What it does: closes a small dark room that holds a light detector, next to a spectrophotometer's sample chamber. Stray light spoils the reading.

- The room's walls are 2.4 thick, with level tops. Their middles form a rectangle, 77 (x) by 44 (y). Datum: the corner at the chamber's end, at the wall tops.
- The wall at y = 0 is shared with the chamber. A foam gasket lies on it, pressed down from above, and reaches to y = 5.
- A lens plate stands behind that wall, from y = 1.45 to 2.45, with its top 0.5 below the datum.
- A boss for a 2.9 tapping screw stands at x = 66, y = 27, level with the walls.
- The detector's board reaches to 1 below the datum.
- Removed only for service. 2,000 a year.

Light creeps through any straight gap, so each edge needs an overlap. On three sides a skirt, 2 thick, hangs 4 down outside the walls with about 0.3 of play. It also keeps the lid from turning, so one screw is enough.

The fourth side is the gasket's. The top plate, 2 thick, stops at the gasket's edge, and a tongue steps down and reaches 2.2 under the foam. The tongue's top is level with the wall, so the foam presses on both and holds this edge down without a screw. The tongue starts 2.8 behind the wall's middle, which clears the lens plate by 0.35.

Skirt, step and tongue come in one shot from a straight-pull mould, with 1° of draft. Black glass-filled PBT is opaque and stiff. It shrinks less along its fibres than across them, so the lid may warp a little; the skirt's overlap of 4 and the soft foam make up for that. The screw hole is 3.8.

The part in FreeCAD (millimetres):

```python
"""Detector lid. The brief's datum lies at x = 120.5, y = 172, z = 99 here."""

import FreeCAD as App
import Part
from FreeCAD import Vector
from math import radians, tan

DRAFT = 1
RIM = 99
CHAMBER_X, CHAMBER_Y = 197.5, (38, 172)
SCREW = (186.5, 199)
DETECTOR_Y = 212
CHAMBER = (30, CHAMBER_X, *CHAMBER_Y)
DETECTOR_ROOM = (120.5, CHAMBER_X, CHAMBER_Y[1], DETECTOR_Y + 4)


def grown(rect, by):
    x0, x1, y0, y1 = rect
    return x0 - by, x1 + by, y0 - by, y1 + by


def drafted(rect, z0, z1, draft=DRAFT):
    """The outline drawn from level z0 to z1, narrowing on the way by the draft."""
    low, high = rect, grown(rect, -abs(z1 - z0) * tan(radians(draft)))
    if z1 < z0:
        low, high, z0, z1 = high, low, z1, z0
    # a wedge tapers along its y: turn its x, y, z to y, z, x
    wedge = Part.makeWedge(low[2], z0, low[0], high[0], high[2],
                           low[3], z1, low[1], high[1], high[3])
    return wedge.rotated(Vector(0, 0, 0), Vector(1, 1, 1), 120)


def room_lid(covered, screw):
    """A lid that lies on the walls, with a skirt round them; a tongue reaches under the chamber's gasket."""
    lid = drafted(grown(covered, 3.6), RIM - 4, RIM + 2)
    lid = lid.cut(drafted(grown(covered, 1.6), RIM - 4, RIM))
    lid = lid.cut(drafted(grown(CHAMBER, 5), RIM - 4, RIM + 2, -DRAFT))
    x0, x1, _, _ = grown(covered, -1.7)
    tongue = (x0, x1, CHAMBER_Y[1] + 2.8, CHAMBER_Y[1] + 7.2)
    lid = lid.fuse(drafted(tongue, RIM, RIM - 2)).removeSplitter()
    return lid.cut(Part.makeCylinder(3.8 / 2, 2, Vector(*screw, RIM)))


result = room_lid(DETECTOR_ROOM, SCREW)
Part.show(result)
```
